- Carries a ball caster at each corner of a small robot. 800 a year.
- Deck: 3 mm thick, with a 17.5 mm hole for the caster and a 3.4 mm hole 15.2 mm from its centre.
- Caster: nylon body 15 mm across and 9 high. Its lower face belongs 11.2 mm below the deck's top.
- Above one corner a USB-C plug is pushed in. Its underside passes 2.98 mm above the deck's top, over the small hole; all corners use the same piece.
- Load: up to 10 N upward from the ball when someone presses a button.
- Smooth indoor floors; 50 °C in a parked car.

The caster hangs below the deck but can only be fixed beside its hole. So the piece is a cup that drops through the hole, with a flat teardrop cap reaching over to the screw.

The plug limits the height. The cap is 2 mm and takes a screw with a 0.8 mm head, which leaves 0.18.

The ball's push lifts the cup, and the cap bends from the screw: 10 × 12.5 = 125 N·mm beside the head, where it is 9 mm wide, or 21 MPa. It prints on its cap, so the layers lie along that bending. PETG yields near 50, but this is the piece's weak place and needs a test.

The pocket is milled to 14.9 mm for a firm press. It is 9 deep, and the caster bears on a floor that is 4.2 thick with the cap. The 17.2 cup has 0.15 of play all round in the deck, and its wall is 1.15.

The model, in CadQuery:

```python
"""Caster cup. z is 0 on the frame's top; the cap's tip points along +x."""

import math
import cadquery as cq

M3_CLEAR = 3.4
LEAD_IN = 0.3
FIRM_GRIP = 0.1
FRAME_L = 124
FRAME_W = 165
FRAME_R = 12
DECK_Z = 13.5
CASTER_X, CASTER_Y = FRAME_L / 2 - FRAME_R, FRAME_W / 2 - FRAME_R
CUP_SCREW_X, CUP_SCREW_Y = 39.3, 59.7
CUP_D = 17.2
CUP_BOTTOM_Z = 2.3
CAP_R, CAP_TIP_R, CAP_T = 8.9, 3.1, 2
CAP_L = math.hypot(CASTER_X - CUP_SCREW_X, CASTER_Y - CUP_SCREW_Y)
CASTER_D = 15
CASTER_H = 9
POCKET_D = CASTER_D - FIRM_GRIP

lean = math.asin((CAP_R - CAP_TIP_R) / CAP_L)
s, c = math.sin(lean), math.cos(lean)
depth = DECK_Z - CUP_BOTTOM_Z

cap = (
    cq.Workplane("XY")
    .moveTo(CAP_R * s, CAP_R * c)
    .threePointArc((-CAP_R, 0), (CAP_R * s, -CAP_R * c))
    .lineTo(CAP_L + CAP_TIP_R * s, -CAP_TIP_R * c)
    .threePointArc((CAP_L + CAP_TIP_R, 0), (CAP_L + CAP_TIP_R * s, CAP_TIP_R * c))
    .close()
    .extrude(CAP_T)
)
pocket = cq.Workplane("XY", origin=(0, 0, -depth)).circle(POCKET_D / 2).extrude(CASTER_H)

cup = (
    cap.union(cq.Workplane("XY").circle(CUP_D / 2).extrude(-depth))
    .cut(pocket)  # the caster's load bears on its floor
    .faces("<Z")
    .edges(cq.selectors.RadiusNthSelector(0))
    .chamfer(LEAD_IN)
    .faces(">Z")
    .workplane(origin=(CAP_L, 0, 0))
    .hole(M3_CLEAR)
)

result = cup
```
